A removable cover closes the front hatch in a delivery robot's flat roof and carries a 2 kg touch screen that people press in sun and rain. With the hatch's middle and the roof's surface as datum, fourteen M4 posts end 18 mm up, in a ring at 59 and 177.5 mm fore and aft and at 0, 110 and 220 mm to the sides; a foam gasket, 400 x 485 mm outside and 12 mm wide, should be squeezed from 6 to 4 mm, and inside it a collar stands 12 mm high. The screen's glass is 280 x 350 mm and lies on top, its body is 254 x 326 mm and hangs 31 mm through, and its middle is 5.5 mm ahead of the hatch's; we make 100 a year.

A shallow tray turned upside down does it, and thermoforming suits 100 a year: one cheap mould, then a router for the openings. ASA keeps its colour and toughness in the sun, where ABS would chalk.

The lid is 395 x 480 mm, so its rim lands on the gasket. Its inner face is 14 mm above the rim. Clamped down on the posts at 18 mm, it holds the rim 4 mm off the roof, so the posts and not the fitter's hand set the squeeze. Sheet of 3.3 mm forms to a 3 mm wall; the sides lean 5° to leave the mould, and the top edge is rounded by 7 mm.

The screen's window is 256 x 328 mm: 1 mm of play round the body, and at least 11 mm of lid under the glass all round to bond and seal it. The screw holes are 5.5 mm for M4, because the plastic grows about 0.6 mm from its middle to its edge over 30 K.

CAD program (CadQuery, mm):

```python
"""Front lid."""

import cadquery as cq

CLEAR = {3: 3.4, 4: 4.5, 5: 5.5, 6: 6.6, 8: 9, 10: 11}  # ISO 273 clearance holes
LIDS = {"front": (337.5, 395, 480), "rear": (855, 290, 480)}  # middle, length, width
LID_WALL = 3
LID_H = 17
LID_R = 20
LID_DRAFT = 5
LID_SCREW_INSET = 20
LID_SCREW_ROWS = {"front": (4, 5), "rear": (3, 5)}  # 125 apart at most
SCREEN_X = 332
SCREEN_BODY = (254, 326, 31)


def round_edge(size, inset, rows):
    """Evenly spaced points round a rectangle."""
    xs, ys = ([(length - 2 * inset) * (k / (count - 1) - 0.5) for k in range(count)] for length, count in zip(size, rows))
    return [(x, y) for x in xs for y in ys if x in (xs[0], xs[-1]) or y in (ys[0], ys[-1])]


def lid_holes(lid):
    return round_edge(LIDS[lid][1:], LID_SCREW_INSET, LID_SCREW_ROWS[lid])


def lid_body(lid, inset):
    """The outside of a roof lid, or its inside; the rim lies on z = 0."""
    _, length, width = LIDS[lid]
    outline = cq.Sketch().rect(length - 2 * inset, width - 2 * inset).vertices().fillet(LID_R - inset)
    return (
        cq.Workplane("XY")
        .placeSketch(outline)
        .extrude(LID_H - inset, taper=LID_DRAFT)
        .faces(">Z")
        .edges()
        .fillet(2 * LID_WALL + 1 - inset)
    )


def roof_lid(lid):
    screws = (
        cq.Workplane("XY", origin=(0, 0, LID_H))
        .pushPoints(lid_holes(lid))
        .circle(CLEAR[5] / 2)
        .extrude(-LID_WALL)
    )
    return lid_body(lid, 0).cut(lid_body(lid, LID_WALL)).cut(screws)


SCREEN_WINDOW = (SCREEN_X - LIDS["front"][0], SCREEN_BODY[0] + 2, SCREEN_BODY[1] + 2, 5)  # middle, length, width, radius

middle, length, width, radius = SCREEN_WINDOW
window = (
    cq.Workplane("XY", origin=(middle, 0, LID_H))
    .rect(length, width)
    .extrude(-LID_WALL)
    .edges("|Z")
    .fillet(radius)
)

result = roof_lid("front").cut(window)
```
